Slow hinges throughout a small robot run on 12 mm shafts held by thin aluminium plates. The plates are too thin and soft to be bearings themselves.

Needed: 360 a year, one type for every place, 12 per robot.
- Plates are 2 or 3 mm thick, with a reamed 15 mm hole.
- Shafts are steel or hard-anodised aluminium, slightly under 12 mm.
- The bearing also takes side thrust, from a 16 mm shaft shoulder or a 20 mm retaining clip. The tightest place leaves 2.5 mm between the plate and the next moving part, and a 21 mm opening around it.
- Worst radial load: about 420 N for a short time, at the waist.
- Motion is back and forth, under 60 degrees in most moves, at up to 64 degrees a second. Grease at assembly only.

A 2 mm plate alone gives too short a bearing, so I add length with a flange. The bush has a 2 mm spigot in the plate and a 2.4 mm flange outside it: 4.4 mm overall, 3.8 mm without the bore's chamfers. At the waist that means 420 / (12 x 3.8) = 9 MPa, modest for greased phosphor bronze at this speed.

The flange is also the thrust washer. Its 20 mm diameter covers the shoulder and matches the clip, and its thickness leaves 0.1 mm of play in the tightest gap.

It is turned from bar and reamed. The spigot is 15.04 mm for a press fit in the 15 mm hole, with a reduced end to start it straight. Pressing closes the bore, so it is made 12.03 mm to finish near 12. The spigot suits the thinner plate; in a 3 mm plate it simply ends 1 mm short.

CAD program (CadQuery, mm):

```python
"""Shaft bush."""

import cadquery as cq

TIGHT = 0.04
LEAD = 0.3
PLATE = 2
SHAFT_D = 12
PIN_D = 8
BUSH_FLANGE, BUSH = 2.4, {SHAFT_D: (15, 20), PIN_D: (11, 15)}  # bore: seat, flange
BUSH_OVER = 0.03


def turned(outline):
    """A body of revolution about z from (diameter, z) points."""
    points = [(d / 2, z) for d, z in outline]
    return cq.Workplane("XZ").polyline(points).close().revolve(360, (0, 0, 0), (0, 1, 0))


def hollow(outline, bore):
    z0, z1 = outline[0][1], outline[-1][1]
    bored = [(bore + 2 * LEAD, z1), (bore, z1 - LEAD), (bore, z0 + LEAD), (bore + 2 * LEAD, z0)]
    return turned(outline + bored)


def bush_outline(bore):
    seat, flange = BUSH[bore]
    return [
        (seat - 0.4, -PLATE),
        (seat + TIGHT, -PLATE + 0.4),
        (seat + TIGHT, 0),
        (flange, 0),
        (flange, BUSH_FLANGE - 0.3),
        (flange - 0.6, BUSH_FLANGE),
    ]


result = hollow(bush_outline(SHAFT_D), SHAFT_D + BUSH_OVER)
```
